- Main floor of a cargo quadcopter: arms bolt under it, electronics stand on it. Datum is the craft's centre, y to the nose.
- Four arms on the 45° diagonals, each with M4 bolts from below at 48 and 85 mm and a 4 mm pin at 66 mm. Each arm is lifted by 75 N at 339 mm; a bolt pulls up to 515 N.
- Twelve 6 mm standoffs, M3, on top at (±27, 192), (±27, ±74.5), (±21, -188.5) and (±63.5, ±69.4). The last four stand over the arms, which have no holes there.
- Boards: M3 on a 30.5 mm square at the centre, plus one at (0, -76). Transmitter: M2 on a 20 mm square at (0, -128), screwed from below.
- Two upright camera cheeks, 3 mm thick, with 12 mm tabs at (±11, 177).
- Strap openings 6 mm wide at x = ±33.5 to ±39.5, y from 79 to 150 and from -79 to -147.
- Outdoors; low mass matters. 600 a year.

Everything here is flat, so I rout it from 3 mm 6061-T6 sheet and anodise it. The arm bolts come from below into a covered bay, where a nut is hard to hold. I give them 5.4 mm holes for clinch nuts pressed in from above, so 515 N pulls each nut's flange onto the sheet. The board studs clinch into 3 mm holes.

The four standoffs over the arms need screw heads underneath, exactly where the arm must lie flat. Those holes are countersunk to 7 mm from below, and the arm needs no hole there.

To save mass, pockets 2 mm deep are cut into the underside, leaving a 1 mm floor. The sheet stays full thickness over the arms, where it is clamped, and along the rim and strap rails. The transmitter's screw heads sit inside one pair of pockets.

The camera mortises are 12.2 by 3.4 mm, with small round reliefs in their corners, because a router can't cut them square.

The model, in CadQuery:

```python
"""Deck."""

import math
import cadquery as cq

PLATE_FLOOR = 1
PLATE_POCKET_R = 3.2
PLATE_T = 3
M2_CLEAR = 2.2
M3_CLEAR = 3.3
PRESS_NUT_HOLE = 5.4
STUD_HOLE = 3
CORNER_R = 1.2  # inside radius of the strap slots' corners
ARM_ANGLES = {"front right": 45, "front left": 135, "rear left": 225, "rear right": 315}
ARM_BOLT_S, ARM_PIN_S = (48, 85), 66  # the bolts clamp an arm; its pin locates it and takes the shear into this deck and into a lower plate under the arms
PIN_D = 4
STACK_PITCH = 30.5  # standard 30.5 mm board pattern
POST_S, POST_V = 94, 4.2  # the standoff that stands over each arm
POST_SINK_D = 7
NOSE_POST, MID_POST, TAIL_POST = (27, 192), (27, 74.5), (21, -188.5)
ARM_POST = ((POST_S - POST_V) / math.sqrt(2), (POST_S + POST_V) / math.sqrt(2))
NOSE_SIDE = [(31, 196.5, 4), (31, 161, 2.5), (44.5, 149, 3)]
TAIL_SIDE = [(44.5, -144, 3), (33, -155, 2.5), (33, -186, 3), (25, -194, 3)]
DECK_EDGE = [(21, 194.5, 3), (24, 196.5, 3), *NOSE_SIDE, (44.5, 64, 2.5), (61, 79, 3), (71, 74, 4), (71, -74, 4), (61, -79, 3), (44.5, -64, 2.5), *TAIL_SIDE]
FRONT_STRAP_SLOT = [(33.5, 79, CORNER_R), (39.5, 83, CORNER_R), (39.5, 145, CORNER_R), (33.5, 150, CORNER_R)]
REAR_STRAP_SLOT = [(33.5, -79, CORNER_R), (33.5, -147, CORNER_R), (39.5, -142, CORNER_R), (39.5, -83, CORNER_R)]
DECK_WINDOW = [(36, -21, 3), (62, -47, 3), (62, 47, 3), (36, 21, 3)]
DECK_SLOT, DECK_SLOT_X, DECK_SLOT_Y = (28, 4), (7, 16), 125
DECK_HOLE, DECK_HOLE_D = (37, 67), 9
SPINE_X, RAIL_X = 1.25, 30.5
DECK_PANELS = [(20.5, RAIL_X, 110.5, 139.5), (SPINE_X, 28, 142, 167.5), (SPINE_X, RAIL_X, -147, -110.5), (SPINE_X, RAIL_X, -181, -149.5)]
DECK_WEDGES = [[(SPINE_X, 19.5), (30, 48), (30, 67.5), (SPINE_X, 67.5)], [(10, 70), (16.5, 70), (RAIL_X, 85.5), (RAIL_X, 108), (SPINE_X, 108), (SPINE_X, 86)]]  # fore and aft alike
CAM_Y = 177
CAM_W = 19
CHEEK_X, CHEEK_TAB, TAB_PLAY, SHEET_PLAY, DOGBONE_D = CAM_W / 2, 12, 0.1, 0.2, 2.2  # play a side: to a routed edge, to the sheet's face
PDB_MINUS_PAD = (8, -76)
PDB_POST = (0, PDB_MINUS_PAD[1])
VTX_Y = -128
VTX_PITCH = 20


def outline(corners, height):
    """A slab through corners (x, y, radius)."""
    slab = cq.Workplane("XY").polyline([c[:2] for c in corners]).close().extrude(height)
    for x, y, radius in corners:
        slab = slab.edges(cq.selectors.NearestToPointSelector((x, y, height / 2))).fillet(radius)
    return slab


def flipped(corners, sx, sy):
    return [(sx * x, sy * y, *rest) for x, y, *rest in corners]


def whole(half):
    """An outline from its right half."""
    return half + flipped([c for c in half if c[0]], -1, 1)[::-1]


def pair(x, y):
    return [(x, y), (-x, y)]


def quad(x, y):
    return [(x, y), (-x, y), (-x, -y), (x, -y)]


def polar(radius, angle):
    return radius * math.cos(math.radians(angle)), radius * math.sin(math.radians(angle))


def panel(x0, x1, y0, y1):
    return [(x0, y0), (x1, y0), (x1, y1), (x0, y1)]


DECK_POCKETS = [flipped(panel(*p), side, 1) for p in DECK_PANELS for side in (1, -1)] + [flipped(w, side, end) for w in DECK_WEDGES for side, end in quad(1, 1)]
DECK_POSTS = pair(*NOSE_POST) + quad(*MID_POST) + pair(*TAIL_POST)
ARM_POSTS = quad(*ARM_POST)
ARM_BOLTS = [polar(s, a) for a in ARM_ANGLES.values() for s in ARM_BOLT_S]
ARM_PINS = [polar(ARM_PIN_S, a) for a in ARM_ANGLES.values()]
STACK = quad(STACK_PITCH / 2, STACK_PITCH / 2)
VTX_HOLES = [(x, VTX_Y + y) for x, y in quad(VTX_PITCH / 2, VTX_PITCH / 2)]

plate = outline(whole(DECK_EDGE), PLATE_T)
for side in (1, -1):
    for opening in (FRONT_STRAP_SLOT, REAR_STRAP_SLOT, DECK_WINDOW):
        plate = plate.cut(outline(flipped(opening, side, 1), PLATE_T))

# the camera cheeks' mortises
cheeks = pair(CHEEK_X + PLATE_T / 2, CAM_Y)
plate = (
    plate.faces(">Z").workplane(origin=(0, 0, 0))
    .pushPoints(cheeks)
    .rect(PLATE_T + 2 * SHEET_PLAY, CHEEK_TAB + 2 * TAB_PLAY)
    .cutThruAll()
)
dogbone_x, dogbone_y = (PLATE_T + 2 * SHEET_PLAY - 1.2) / 2, (CHEEK_TAB - 1) / 2
for dx in (dogbone_x, -dogbone_x):
    plate = plate.pushPoints([(x + dx, y + dy) for x, y in cheeks for dy in (dogbone_y, -dogbone_y)]).hole(DOGBONE_D)

plate = (
    plate.pushPoints([p for x in DECK_SLOT_X for p in pair(x, DECK_SLOT_Y)])
    .slot2D(*DECK_SLOT, 90)
    .cutThruAll()
)

plate = (
    plate.faces("<Z").workplane(origin=(0, 0, 0))
    .pushPoints(ARM_POSTS)
    .cskHole(M3_CLEAR, POST_SINK_D, 90)
)
plate = plate.faces(">Z").workplane(origin=(0, 0, 0))
for places, d in ((DECK_POSTS, M3_CLEAR), ([*STACK, PDB_POST], STUD_HOLE), (ARM_BOLTS, PRESS_NUT_HOLE), (ARM_PINS, PIN_D), (VTX_HOLES, M2_CLEAR), (quad(*DECK_HOLE), DECK_HOLE_D)):
    plate = plate.pushPoints(places).hole(d)

for corners in DECK_POCKETS:
    pocket = cq.Workplane("XY").polyline(corners).close().extrude(PLATE_T - PLATE_FLOOR)
    plate = plate.cut(pocket.edges("|Z").fillet(PLATE_POCKET_R))

result = plate
```
